Inside a bellows-sealed vacuum valve, this part carries the plug and is moved by a turning spindle. Heights are from its lower end, with the valve shut.
- Below: a plug with an M3 stud, 4 mm long. No gas may stay trapped behind it.
- From 1.8 to 5.8 mm it passes a ring of 5.2 mm bore.
- Bellows: 10.5 mm outside, 5.5 mm bore, of 0.06 mm steel. The upper end, at 17.3 mm, joins this part leak-tight and must never be twisted.
- Bonnet: 11 mm bore up to 21.4 mm, then a hexagonal socket, 9 mm across flats, up to 25.8 mm.
- Spindle: a button of 5.7 x 1.9 mm on a 3.7 mm neck, underside at 20.7 mm. It turns, pushes with up to 0.9 kN, and also pulls. Its collar starts at 24.5 mm.
- Stroke: 1.5 mm up.
- Vacuum, argon and ethanol vapour inside the bellows.
- 90 a year.

The spindle turns while the bellows may not. The stem's top is therefore a hexagon, 8.9 mm across flats, that slides in the bonnet's socket. A T-slot across it, 6 x 2 mm with a 4 mm throat, takes the button from the side, so the spindle can pull as well as push.

The bellows is welded to a rim only 0.3 mm thick and as wide as itself. The rim stands 1 mm clear of the head on an 8.5 mm neck. Thin metal melts evenly with the thin bellows, where the solid head would draw the heat away.

The 5 mm shank passes the ring with 0.1 mm all round. At its lower end, chamfered to 4.6 mm round the M3 thread, 0.9 kN gives about 94 MPa (900 N / 9.55 mm²). A 1 mm cross hole vents the end of that thread into the bellows.

The stem is turned from 316L, which welds well and stands ethanol; hexagon and slot are then milled.

The model, in CadQuery:

```python
"""Valve stem. The spindle's button hooks into its T-slot, and pulls it as well as pushes; the hexagon keeps the bellows from twisting.
A bleed hole vents the plug's thread. Heights here count from 1 mm below the stem's lower end, which lies at z = 1."""

from math import cos, radians
import cadquery as cq

FINE_EDGE = 0.2
EDGE = 0.3
BONNET_BORE = 11
GUIDE_AF = 9
GUIDE_PLAY = 0.1
STEM_D, STEM_Z, STEM_HEAD_Z, STEM_HEX_Z, STEM_TOP, STEM_CORNERS = 5, 1, 19.6, 20.6, 25, 10.1
T_SLOT_Z = 21.7
T_SLOT_W = 6
T_SLOT_H = 2
THROAT_W = 4
PLUG_STUD = 4
BLEED_D = 1
BLEED_Z = 7
STEM_HEAD_D, STEM_THREAD, STEM_DRILL = BONNET_BORE - GUIDE_PLAY, PLUG_STUD + 1, PLUG_STUD + 3
BELLOWS_D = 10.5
RIM_T, RIM_NECK_D, RIM_NECK_L = 0.3, 8.5, 1  # the weld rim and its neck
BELLOWS_TOP = STEM_HEAD_Z - RIM_NECK_L - RIM_T
DRILL_POINT = 0.3  # height of a 118 degree point, in diameters


def turned(*corners):
    """A piece turned about z from its (r, z) section."""
    return cq.Workplane("XZ").polyline(corners).close().revolve(360, (0, 0), (0, 1))


def drilled(z, d, depth, tap, tap_depth):
    """What a drill takes out, point included, and a tap after it."""
    return turned(
        (0, z), (tap / 2, z), (tap / 2, z + tap_depth), (d / 2, z + tap_depth),
        (d / 2, z + depth), (0, z + depth + DRILL_POINT * d),
    )


def stem_blank():
    """Shank, weld rim, head and the round for the hexagon."""
    blank = turned(
        (0, STEM_Z),
        (STEM_D / 2 - FINE_EDGE, STEM_Z),
        (STEM_D / 2, STEM_Z + FINE_EDGE),
        (STEM_D / 2, BELLOWS_TOP),
        (BELLOWS_D / 2, BELLOWS_TOP),
        (BELLOWS_D / 2, BELLOWS_TOP + RIM_T),
        (RIM_NECK_D / 2, BELLOWS_TOP + RIM_T),
        (RIM_NECK_D / 2, STEM_HEAD_Z),
        (STEM_HEAD_D / 2 - FINE_EDGE, STEM_HEAD_Z),
        (STEM_HEAD_D / 2, STEM_HEAD_Z + FINE_EDGE),
        (STEM_HEAD_D / 2, STEM_HEX_Z - FINE_EDGE),
        (STEM_HEAD_D / 2 - FINE_EDGE, STEM_HEX_Z),
        (STEM_CORNERS / 2, STEM_HEX_Z),
        (STEM_CORNERS / 2, STEM_TOP - EDGE),
        (STEM_CORNERS / 2 - EDGE, STEM_TOP),
        (0, STEM_TOP),
    )
    return blank.cut(drilled(STEM_Z, 2.5, STEM_DRILL, 3, STEM_THREAD))


around_hexagon = (
    cq.Workplane("XY", origin=(0, 0, STEM_HEX_Z))
    .circle(STEM_CORNERS)
    .polygon(6, (GUIDE_AF - GUIDE_PLAY) / cos(radians(30)))
    .extrude(STEM_TOP - STEM_HEX_Z)
)
t_slot = (
    cq.Workplane("YZ", origin=(0, 0, T_SLOT_Z))
    .center(0, T_SLOT_H / 2)
    .rect(T_SLOT_W, T_SLOT_H)
    .extrude(STEM_CORNERS, both=True)
)
throat = (
    cq.Workplane("YZ", origin=(0, 0, T_SLOT_Z))
    .center(0, STEM_TOP / 2)
    .rect(THROAT_W, STEM_TOP)
    .extrude(STEM_CORNERS, both=True)
)
bleed = cq.Workplane("XZ", origin=(0, 0, BLEED_Z)).circle(BLEED_D / 2).extrude(-STEM_D)

result = stem_blank().cut(around_hexagon).cut(t_slot.union(throat)).cut(bleed)
```
